- One of a pair of wheels that press a rubber track on the ground; the track's guide horns run between the two.
- Datum: the track's centre line. The bearing, 20 x 47 x 20.6 mm, has its inner face at 47 mm. Its outer ring turns with the wheel.
- The axle runs 75 mm above the track's inner face.
- Horns reach out to 39 mm from the centre line and up to 53 mm from the axle. The track's edge is at 75 mm.
- Load up to 1,055 N, and up to 1,270 N outward from the horns as the machine turns on the spot. About 120 rpm, in mud and grit.
- The machine has a mass limit, so weight counts. Bearings must be replaceable.
- 600 a year.

A cast wheel would still need its bearing seat machined, and 600 a year would have to pay for a pattern too. I turn it from 6061-T6 bar: 150 mm in diameter and 25 mm wide, from 45 to 70 mm off the centre line, so it clears the horns by 6 mm.

Since the outer ring turns under the load, it would creep in a loose fit. The seat is therefore bored to 46.975 mm for a press fit. The bearing stops against a lip at the outside, and a circlip, which takes the horns' push, holds it from the back, where the hub stands 4 mm proud to make room for the groove.

Weight comes off on the lathe. A dish 14 mm deep at the back and one 3 mm deep in front leave an 8 mm web and a 9 mm rim, and save almost 0.5 kg a wheel. Eight 21 mm holes take out a little more.

The part in build123d (millimetres):

```python
"""Road wheel. z = 0 is the bearing's inner face, 47 mm from the track's centre line, and z points outward."""

from build123d import *

WHEEL_D = 150
DISC_W = 25
WHEEL_HOLES = 8
WHEEL_HOLE = 21
WHEEL_HOLE_R = 48
DISH, DISH_HUB_D, DISH_RIM, RIM_CHAMFER = 3, 60, 9, 2
BACK_DISH, BACK_DISH_HUB_D = 14, 64
BEARING_D = 47
BEARING_W = 20.6
DISC_FACE = 23
HUB_D = 62
HUB_BACK = 6
LIP_D = 41
BEARING_SEAT = BEARING_D - 0.025  # N7, since the outer ring turns under its load
CLIP_GROOVE = 49.5
CLIP_GROOVE_W = 1.85


def rounded(*points):
    """A face through corners (x, y) or (x, y, radius)."""
    with BuildSketch(mode=Mode.PRIVATE) as face:
        with BuildLine():
            Polyline(*[p[:2] for p in points], close=True)
        make_face()
        for x, y, radius in (p for p in points if len(p) == 3):
            fillet(face.vertices().sort_by_distance((x, y, 0))[0], radius)
    flat = face.sketch.face()
    return flat if flat.normal_at().Z > 0 else -flat


def turned(*points):
    """The solid of a half section (radius, z) turned about z."""
    with BuildPart(mode=Mode.PRIVATE) as part:
        with BuildSketch(Plane.XZ):
            add(rounded(*points))
        revolve(axis=Axis.Z)
    return part.part


diameter = WHEEL_D
hole = WHEEL_HOLE
hole_r = WHEEL_HOLE_R

r, c, back, seat = diameter / 2, RIM_CHAMFER, DISC_FACE - DISC_W, BEARING_SEAT / 2
with BuildPart(mode=Mode.PRIVATE) as part:
    add(turned((seat + 0.5, -HUB_BACK), (HUB_D / 2, -HUB_BACK), (HUB_D / 2, back), (r - c, back), (r, back + c), (r, DISC_FACE - c), (r - c, DISC_FACE),
               (LIP_D / 2, DISC_FACE), (LIP_D / 2, BEARING_W), (seat, BEARING_W), (seat, 0), (CLIP_GROOVE / 2, 0), (CLIP_GROOVE / 2, -CLIP_GROOVE_W),
               (seat, -CLIP_GROOVE_W), (seat, 0.5 - HUB_BACK)))
    if hole:
        with BuildSketch(Plane.XY.offset(DISC_FACE)):
            Circle(r - DISH_RIM)
            Circle(DISH_HUB_D / 2, mode=Mode.SUBTRACT)
        extrude(amount=-DISH, mode=Mode.SUBTRACT)
        with BuildSketch(Plane.XY.offset(back)):
            Circle(r - DISH_RIM)
            Circle(BACK_DISH_HUB_D / 2, mode=Mode.SUBTRACT)
        extrude(amount=BACK_DISH, mode=Mode.SUBTRACT)
        with PolarLocations(hole_r, WHEEL_HOLES):
            Hole(hole / 2)

result = part.part
```
